- Holds motor, gears and one bearing of a robot vacuum's floor roller.
- Datum: the roller's axis, and the end face of the roller housing as height 0, outward positive; u toward the motor.
- Bearing 10 × 19 × 5 mm on the axis, heights −4 to 1; the housing has a 23.8 mm wide slot for it.
- Output gear 24.4 mm across on the axis; double gear 33.6 across at u 16.2, on a 2 × 14 mm pin; motor pinion at u 37.8. They fill heights 2.4 to 11.8, and a lid closes the case at 12.4.
- Motor on the housing's side: 75 g, centring boss 10 mm, two M2.5 threads 16 apart across u.
- Housing pilot holes, 1.7 mm, at (u, v) = (6.2, 25.6) and (−17.7, −19.5).
- Roller torque: 0.055 N m, 0.3 at a jam. Dust outside, warm motor.
- 60,000 a year.

The gears mesh well only if three axes stay in place while the motor warms up. At a jam the output teeth push with 0.3 / 0.0117 = 26 N. Glass-filled nylon is stiff enough for that, and one moulding sets all three axes.

The case is a tray with a 2 mm floor and 1.6 mm walls, which follow the two larger gears with about 1 mm to spare. On the axis a 23 mm boss reaches 4 mm into the housing's slot. Its bore is 18.92 mm for the 19 mm bearing, so the ring is pressed in, past a wider mouth and up to a shoulder.

The motor's boss centres in a 10.1 mm hole, and its screws pass through the floor. The double gear's pin stands in a blind hole, with a small pad round it. Two flat lugs carry the case on the housing. Three bosses along the wall take the lid's screws.

The model, in build123d:

```python
"""Roller gear case."""

import math
from build123d import *

DRAFT = 0.6
SMALL_PILOT, SMALL_CLEAR, SMALL_BOSS = 1.7, 2.4, 4.4  # for ST2.2
PIN_SEAT = 2.08
ROLLER_Y = 8
ROLLER_Z = 19.5
TUNNEL_X = 77
ROLLER_LEAN, ROLLER_MODULE, ROLLER_TEETH = 28, 0.6, (39, 15, 54, 18)
CLUSTER_U = ROLLER_MODULE * sum(ROLLER_TEETH[:2]) / 2
ROLLER_MOTOR_U = CLUSTER_U + ROLLER_MODULE * sum(ROLLER_TEETH[2:]) / 2
GEARBOX_H, GEARBOX_SCREWS, GEARBOX_LUGS = 12.4, [(0, 17.5), (0, -17.5), (47, 0)], [(-17.5, 13), (33.5, 13)]


def sin(angle):
    return math.sin(math.radians(angle))


def cos(angle):
    return math.cos(math.radians(angle))


def polar(r, angle):
    return r * cos(angle), r * sin(angle)


def outline(*corners):
    """A flat face through corners (x, y), or (x, y, radius) where one is rounded."""
    points = [Vector(*c[:2]) for c in corners]
    face = Face(Wire.make_polygon(points))
    if face.normal_at().Z < 0:
        face = Face(Wire.make_polygon(points[::-1]))
    for radius in {c[2] for c in corners if len(c) > 2 and c[2]}:
        spots = [p for p, c in zip(points, corners) if c[2:] == (radius,)]
        face = face.fillet_2d(radius, [v for v in face.vertices() if any((Vector(v) - p).length < 1e-5 for p in spots)])
    return face


def hull(*circles):
    """The face inside a band stretched round circles (x, y, r), given anticlockwise."""
    normals = [math.degrees(math.atan2(b[1] - a[1], b[0] - a[0]) - math.acos((a[2] - b[2]) / math.dist(a[:2], b[:2])))
               for a, b in zip(circles, circles[1:] + circles[:1])]
    edges = []
    for k, (circle, after) in enumerate(zip(circles, circles[1:] + circles[:1])):
        on = lambda c, angle: Vector(c[:2]) + Vector(polar(c[2], angle))
        start, sweep = normals[k - 1], (normals[k] - normals[k - 1]) % 360
        edges.append(Edge.make_three_point_arc(*(on(circle, start + f * sweep) for f in (0, 0.5, 1))))
        edges.append(Edge.make_line(on(circle, normals[k]), on(after, normals[k])))
    return Face(Wire(edges))


def straight(face, z0, z1, on=Plane.XY):
    return on * Solid.extrude(Pos(0, 0, z0) * face, (0, 0, z1 - z0))


def drafted(face, z0, z1, angle=DRAFT, on=Plane.XY):
    """An extrusion that has the face's size at z0 and narrows toward z1."""
    solid = Solid.extrude_taper(face, (0, 0, abs(z1 - z0)), angle)
    return on * (Pos(0, 0, z0) * (solid if z1 > z0 else solid.mirror(Plane.XY)))


def rod(x, y, d, z0, z1, on=Plane.XY):
    return on * Solid.make_cylinder(d / 2, abs(z1 - z0), Plane((x, y, min(z0, z1))))


def peg(x, y, d, z0, z1, angle=DRAFT, on=Plane.XY):
    """A round boss or cored hole, d across at z0, that narrows toward z1."""
    tip = d / 2 - abs(z1 - z0) * math.tan(math.radians(angle))
    return on * Solid.make_cone(d / 2, tip, abs(z1 - z0), Plane((x, y, z0), z_dir=(0, 0, z1 - z0)))


def turned(*corners, at=(0, 0), start=90, arc=360):
    """A revolve of the corners (r, z) about an upright axis."""
    return Pos(*at) * Rot(0, 0, start) * Solid.revolve(Plane.XZ * outline(*corners), arc, Axis.Z)


def put(*solids):
    add([s for shape in solids for s in shape.solids()])


def cut(*solids):
    add([s for shape in solids for s in shape.solids()], mode=Mode.SUBTRACT)


ROLLER_FRAME = Plane((TUNNEL_X, ROLLER_Y, ROLLER_Z), (0, -sin(ROLLER_LEAN), cos(ROLLER_LEAN)), (1, 0, 0))
LUG_UV = [tuple(ROLLER_FRAME.to_local_coords(Vector(TUNNEL_X, y, z)))[:2] for y, z in GEARBOX_LUGS]


def gearbox_outline(inset=0.0):
    return hull((0, 0, 14.8 - inset), (CLUSTER_U, 0, 19.6 - inset), (ROLLER_MOTOR_U, 0, 13 - inset), (CLUSTER_U, 0, 19.6 - inset))


with BuildPart() as case:
    put(drafted(gearbox_outline(), 0, GEARBOX_H), peg(0, 0, 23, 0, -4), *[straight(hull((u, v, 2.8), (u / 3, v / 3, 5)), 0, 2) for u, v in LUG_UV])
    cut(drafted(gearbox_outline(1.6), GEARBOX_H + 0.1, 2))
    put(rod(CLUSTER_U, 0, 4.6, 1, 2.25), *[peg(u, v, SMALL_BOSS + 0.4, 0, GEARBOX_H) for u, v in GEARBOX_SCREWS])
    cut(turned((0, -4), (9.7, -4), (9.46, -1.9), (9.46, 1), (8.2, 1), (8.2, 2.1), (0, 2.1)), rod(CLUSTER_U, 0, PIN_SEAT, 0.8, 3), rod(ROLLER_MOTOR_U, 0, 10.1, -1, 3), *[rod(ROLLER_MOTOR_U, v, 2.8, -1, 3) for v in (8, -8)],
        *[peg(u, v, SMALL_PILOT + 0.05, GEARBOX_H, 4) for u, v in GEARBOX_SCREWS], *[rod(u, v, SMALL_CLEAR, -1, 3) for u, v in LUG_UV])

result = case.part
```
